Grippers are changed often on a rented palletizing robot, and this is the face they bolt to. Upward from the tool's face, the reducer's output begins at 32 mm; it is 108 mm in diameter, stands 6 mm out of the reducer's fixed case and has nine M10 threads on an 88 mm circle. A grease drain plug in its centre must stay reachable once the tool is off. Tools need a 63 H7 bore and, on a 125 mm circle, ten M10 threads and two 10 mm dowel holes opposite each other. A rotary union with a 160.4 mm bore slips over the outside. An 8 mm gauge pin enters from the rim, 9 mm above the face and 135° from a dowel hole, to zero the axis. The load is 168 kg with up to 1,000 N m of twist. 200 a year.

Worn threads and a bruised bore would end this part's life, so it is steel: a C45 slug, turned to 160 mm in diameter and 35 mm high, then drilled.

A 3 mm recess in the top centres it on the reducer's output and leaves 32 mm between the two faces. The nine M10 screws go in from the tool's side, sunk 17 mm, so their heads lie 7 mm below the face. With about 40 kN each, they hold 9 × 40 kN × 0.12 × 0.044 m = 1.9 kN m by friction, against 1.0.

The two screw circles are close. The heads' counterbores leave 3.5 mm to the 63 mm bore and 5 mm to the outer threads.

The 63 mm bore is 18 mm deep and continues as a 30 mm hole to the drain plug. Behind each dowel hole a 5 mm hole vents it; the same holes take the screws that hold the blank on the mill.

The model, in CadQuery:

```python
"""Tool flange."""

import math
import cadquery as cq


def polar(radius, angle, centre=(0, 0)):
    return centre[0] + radius * math.cos(math.radians(angle)), centre[1] + radius * math.sin(math.radians(angle))


def bolt_circle(count, diameter, start=0, centre=(0, 0)):
    return [polar(diameter / 2, start + 360 * k / count, centre) for k in range(count)]


PITCH = {3: 0.5, 4: 0.7, 5: 0.8, 6: 1, 8: 1.25, 10: 1.5, 12: 1.75, 16: 2, 20: 2.5}
TAP_DRILL = {3: 2.5, 4: 3.3, 5: 4.2, 6: 5, 8: 6.8, 10: 8.5, 12: 10.2, 16: 14, 20: 17.5}
CLEARANCE = {3: 3.4, 4: 4.5, 5: 5.5, 6: 6.6, 8: 9, 10: 11, 12: 13.5, 16: 17.5, 20: 22}
COUNTERBORE = {4: 8, 6: 11, 8: 15, 10: 18, 12: 20, 16: 26, 20: 33}
ZERO_HOLE = (8, 12)  # H7; the two pins of a gauge enter one on each side of a joint when this stands at zero
TOOL_DOWELS, FLANGE_SCREWS, FLANGE_THICK = bolt_circle(2, 125), bolt_circle(9, 88, 5), 32
TOOL_SCREWS = [spot for k, spot in enumerate(bolt_circle(12, 125)) if k % 6]
FLANGE_ZERO_ANGLE, FLANGE_ZERO_Z = 135, 9

# The (radius, z) lines of the turned outside and bore, with their sharp edges chamfered
OUTSIDE = [(79.5, 0), (80, 0.5), (80, 34.5), (79.5, 35)]
BORE = [(32, 0), (31.5, 0.5), (31.5, 18), (15, 18), (15, 32), (54, 32), (54, 34.5), (54.5, 35)]


def drill(diameter, depth):
    """A drilled hole up from the origin, with the drill's cone at its end."""
    return (
        cq.Workplane("XZ")
        .polyline([(0, 0), (diameter / 2, 0), (diameter / 2, depth), (0, depth + 0.3 * diameter)])
        .close()
        .revolve(360, (0, 0, 0), (0, 1, 0))
    )


flange = (
    cq.Workplane("XZ")
    .polyline(OUTSIDE + BORE[::-1])
    .close()
    .revolve(360, (0, 0, 0), (0, 1, 0))
    .copyWorkplane(cq.Workplane("XY"))
)

# Counterbored flange screws
flange = (
    flange
    .pushPoints(FLANGE_SCREWS).circle(COUNTERBORE[10] / 2).cutBlind(17)
    .pushPoints(FLANGE_SCREWS).circle(CLEARANCE[10] / 2).cutBlind(FLANGE_THICK)
)

# Blind threads, drilled three pitches deeper
flange = (
    flange
    .pushPoints(TOOL_SCREWS).circle(10 / 2).cutBlind(18)
    .pushPoints(TOOL_SCREWS).circle(TAP_DRILL[10] / 2).cutBlind(18 + 3 * PITCH[10])
)

# Dowel holes, with a smaller hole right through
flange = flange.pushPoints(TOOL_DOWELS).circle(5 / 2).cutBlind(FLANGE_THICK + 3)
for x, y in TOOL_DOWELS:
    flange = flange.cut(drill(10, 11).translate((x, y, 0)))

# Radial zero hole in the rim
zero_hole = (
    drill(ZERO_HOLE[0], ZERO_HOLE[1] + 1)
    .rotate((0, 0, 0), (0, 1, 0), -90)
    .translate((OUTSIDE[1][0] + 1, 0, FLANGE_ZERO_Z))
    .rotate((0, 0, 0), (0, 0, 1), FLANGE_ZERO_ANGLE)
)

result = flange.cut(zero_hole)
```
